A small underwater thruster needs a right-handed propeller that pushes equally well both ways: about 7 N for 0.055 N m at 3,400 rpm, and 14 N for 0.1 N m at 4,700 rpm. Heights z are along the shaft. The rotor's disc ends at z -0.5; above it a 12 mm boss with two flats 10 mm apart, from z 0.5 to 6, drives the propeller. The M5 shaft ends at z 27 and also carries a 1 mm washer and a lock nut 6.2 mm high. The duct's bore has a radius of 29 mm at mid-blade, z 11. Dealers change it with a spanner, and it runs in pool and sea water. Two to a vehicle make 200 a year.

Twisted blades on a small hub, 200 a year: powder printing in nylon makes them without a mould, and nylon takes knocks.

Three blades reach a radius of 28 mm, 1 mm short of the duct. The pitch is 45 mm. Each section is rounded alike at both edges, so ahead and astern differ little. The blades thin from about 2.2 mm at the hub to 1.1 mm at the tip. At peak thrust each carries 14 / 3 = 4.7 N, some 12 mm outside the hub, which bends its root with about 5 MPa.

The hub is 16.5 mm across from z 1 to 6 and narrows to 11 mm at z 19, where washer and nut still find full thread. Its pocket fits the boss and flats with 0.3 mm of play, so it slips off by hand once the nut is removed.

The part in CadQuery (millimetres):

```python
"""Right propeller. The blades' sections are alike at both edges, so that it pushes both ways."""

from math import atan, degrees, pi
import cadquery as cq

SHAFT_D = 5
HUB_BOSS_D = 12
HUB_FLATS = 10
HUB_TOP_Z = 6
BLADES, PROP_R, PROP_PITCH, BLADE_Z = 3, 28, 45, 11
BLADE_SECTIONS = ((4, 11, 2.4), (11, 15, 2), (18, 20, 1.6), (24, 20, 1.3), (28.5, 13, 1.1))  # radius, chord, thickness
PROP_LOW_Z, PROP_TOP_Z, PROP_HUB_D, PROP_TOP_D, PROP_PLAY = 1, 19, 16.5, 11, 0.3
PROP_PHASE = 40


def turned(*points):
    """The half section of a round piece, from (radius, z) corners."""
    return cq.Workplane("XZ").polyline(points).close()


sections = []
for radius, chord, thickness in BLADE_SECTIONS:
    angle = degrees(atan(PROP_PITCH / (2 * pi * max(radius, PROP_HUB_D / 2))))
    sections.append(cq.Workplane("YZ", origin=(radius, 0, BLADE_Z)).slot2D(chord, thickness, angle).val())
blade = cq.Workplane(obj=cq.Solid.makeLoft(sections)).intersect(
    cq.Workplane("XY").circle(PROP_R).extrude(PROP_TOP_Z)
)

propeller = turned(
    (0, PROP_LOW_Z),
    (PROP_HUB_D / 2, PROP_LOW_Z),
    (PROP_HUB_D / 2, HUB_TOP_Z),
    (PROP_TOP_D / 2, PROP_TOP_Z),
    (0, PROP_TOP_Z),
).revolve(360, (0, 0, 0), (0, 1, 0))
for i in range(BLADES):
    propeller = propeller.union(blade.rotate((0, 0, 0), (0, 0, 1), PROP_PHASE + i * 360 / BLADES))

socket = (
    cq.Workplane("XY")
    .circle((HUB_BOSS_D + PROP_PLAY) / 2)
    .extrude(HUB_TOP_Z)
    .intersect(cq.Workplane("XY").rect(PROP_HUB_D, HUB_FLATS + PROP_PLAY).extrude(HUB_TOP_Z))
)
shaft_hole = cq.Workplane("XY").circle((SHAFT_D + PROP_PLAY) / 2).extrude(PROP_TOP_Z + 1)

result = propeller.cut(socket).cut(shaft_hole)
```
